An automatic screwdriver needs a shaft that takes torque from a gear motor above and holds a replaceable bit below. Heights are from the lower bearing's underside.
- Bearings 10 x 19 x 5 mm at 0 and 20.5 mm, a spacer between their inner rings.
- Motor shaft: 7.98 mm, tip at 28 mm, free to float sideways. Its 3 mm key spans 31 to 41 mm and reaches 5.2 mm from the axis.
- Room: 17 mm bore above the bearings, up to 45 mm; nothing below -34 mm.
- Bit: 3.97 mm shank, top at -11 mm, with a flat 1 mm off the axis over its top 6 mm. A 2.5 mm ball locks its groove at -22 mm.
- Release sleeve: 8 mm bore, rests at -28 mm, lifts 4 mm against a spring (8.6 mm inside, 9.8 mm outside) that ends at -4 mm.
- 2 N m peak, 1,000 rpm; 40 N upward, 340 N in a jam.
- 300 a year.

The bit's flat is the hardest-worked face. It is 3.43 mm wide and drives over 5.8 mm, on one half at a time: 2/0.00114 ≈ 1.75 kN on 10 mm², about 175 MPa on average. So the spindle is turned from 42CrMo4 and hardened to 50 HRC. Journal, chuck end and bit socket are then ground, and the blind D-shaped end of the socket is spark-eroded.

The motor's socket is 8.1 mm, which leaves its shaft 0.06 mm each side, so only the key drives. The 14 mm head gives that socket a wall of about 3 mm and clears the housing by 1.5 mm.

A shoulder above the upper bearing and a circlip below the lower one hold the inner rings. In a jam the circlip's groove sees 340/(π × 9.8 × 0.2) ≈ 55 MPa.

The ball's hole ends at the bit socket's wall, so little more than the drill's point breaks through. The opening is about 1.9 mm wide, so the ball stays in when the bit is out.

CAD program (build123d, mm):

```python
"""Spindle. The gear motor's key drives it through the slot in its head; the D-shaped end of its socket drives the bit by the whole flat.

z = 0 is the spindle's lower end, 31 mm below the lower bearing's underside. The heights among the constants are the machine's, in which that underside is at 444.
"""

import math
from build123d import *

RIGHT = (1, 0, 0)
BACK = (0, 1, 0)
CUT = Mode.SUBTRACT
SPINDLE_BEARING, SPINDLE_BEARING_Z, SPINDLE_SHOULDER = (10, 19, 5), (444, 464.5), 12.5  # bearings 6800
SPINDLE_Z, SPINDLE_STEP_Z, SPINDLE_TOP, SPINDLE_HEAD, CHUCK_D = 413, 440, 486, 14, 8
MOTOR_SOCKET, KEY_SLOT = (8.1, 15), (3, 13)  # the motor's shaft floats in the socket, and only its key drives
SLEEVE_Z = 416
BALL_Z = 422
BALL_HOLE, DRILL_POINT = (2.6, 2.05), 118  # diameter and depth
BIT_D = 4
BIT_TOP = 433
BIT_FLAT = 1
BIT_FLAT_L = 6
SOCKET_FLAT, SOCKET_FLAT_L = BIT_FLAT + 0.03, BIT_FLAT_L - 0.2
CIRCLIP_10 = dict(groove=9.6, t=1, back=1.8, lug=(3, 3.3), eye=1.5, gap=2.4)  # DIN 471
CIRCLIP_8 = dict(groove=7.6, t=0.8, back=1.5, lug=(2.4, 3.2), eye=1.2, gap=1.8)


def facing(point, way, across=None):
    """A place at point whose z runs along way."""
    return Plane(origin=point, x_dir=across or (BACK if abs(tuple(way)[0]) > 0.9 else RIGHT), z_dir=way).location


def way_of(place, x=0, y=0, z=1):
    return [round(v, 6) for v in (place * Pos(x, y, z)).position - place.position]


ONE = [(0, 0)]


def span(size):
    return size if isinstance(size, tuple) else (-size / 2, size / 2)


def boss(d, z, spots=ONE, mode=Mode.ADD, on=Pos()):
    z0, z1 = sorted(span(z))
    with Locations(*[place * Pos(x, y, (z0 + z1) / 2) for place in (on if isinstance(on, list) else [on]) for x, y in spots]):
        Cylinder(d / 2, z1 - z0, mode=mode)


def bore(d, z, spots=ONE, on=Pos()):
    boss(d, z, spots, CUT, on)


def slots(length, width, z, spots=ONE, turn=0, on=Pos()):
    with BuildSketch(Plane(on * Pos(0, 0, z[0]))) as outline:
        with Locations(*spots):
            SlotOverall(length, width, rotation=turn)
    extrude(outline.sketch, amount=z[1] - z[0], dir=way_of(on), mode=CUT)


def outline_of(points):
    """A face through points (x, y), or (x, y, radius) where the corner is round."""
    face = Face(Wire.make_polygon([p[:2] for p in points]))
    for x, y, radius in (p for p in points if len(p) == 3):
        face = face.fillet_2d(radius, [face.vertices().sort_by_distance((x, y, 0))[0]])
    return face


def turned(points, mode=Mode.ADD):
    """Revolves the half section through points (diameter, z) about z."""
    revolve(Plane.XZ * outline_of([(p[0] / 2, *p[1:]) for p in points]), Axis.Z, mode=mode)


def spindle_profile():
    """The outside, upward, and its grooves (root, from, to): two to DIN 471, and the grinding relief."""
    step, top, (journal, _, wide) = SPINDLE_STEP_Z - SPINDLE_Z, SPINDLE_TOP - SPINDLE_Z, SPINDLE_BEARING
    stop, clip, shoulder = SLEEVE_Z - SPINDLE_Z, SPINDLE_BEARING_Z[0] - SPINDLE_Z, SPINDLE_BEARING_Z[1] + wide - SPINDLE_Z
    root = CIRCLIP_10["groove"]
    return ([(CHUCK_D - 1, 0), (CHUCK_D - 0.05, 0.5), (CHUCK_D - 0.05, step), (root, step), (journal, step + 1), (journal, shoulder), (SPINDLE_SHOULDER, shoulder),
             (SPINDLE_HEAD, shoulder + 1), (SPINDLE_HEAD, top)],
            [(CIRCLIP_8["groove"], stop - 0.9, stop), (root, clip - 1.1, clip), (root, shoulder - 1.1, shoulder)])


top, (outside, grooves), (socket, deep) = SPINDLE_TOP - SPINDLE_Z, spindle_profile(), MOTOR_SOCKET
with BuildPart() as spindle:
    turned([(0, 0), *outside, (socket, top), (socket, top - deep), (0, top - deep - socket / 2 * math.tan(math.radians(20)))])
    for root, low, high in grooves:
        turned([(root, low), (SPINDLE_HEAD, low), (SPINDLE_HEAD, high), (root, high)], CUT)
    bore(BIT_D, (0, BIT_TOP - SOCKET_FLAT_L - SPINDLE_Z))
    with BuildSketch(Plane.XY.offset(BIT_TOP - SPINDLE_Z)):
        Circle(BIT_D / 2)
        split(bisect_by=Plane.YZ.offset(SOCKET_FLAT), keep=Keep.BOTTOM)
    extrude(amount=-SOCKET_FLAT_L, mode=CUT)
    slots(2 * KEY_SLOT[1], KEY_SLOT[0], (0, SPINDLE_HEAD), [(0, top)], 90, facing((0, 0, 0), RIGHT))
    seat = facing((BALL_HOLE[1] - CHUCK_D / 2, 0, BALL_Z - SPINDLE_Z), RIGHT)
    bore(BALL_HOLE[0], (-BALL_HOLE[1], 0), on=seat)
    with Locations(seat):  # only the drill's point breaks into the socket, and its rim keeps the ball when the bit is out
        Cone(BALL_HOLE[0] / 2, 0, BALL_HOLE[0] / 2 / math.tan(math.radians(DRILL_POINT / 2)), align=(Align.CENTER, Align.CENTER, Align.MIN), mode=CUT)

result = spindle.part
```
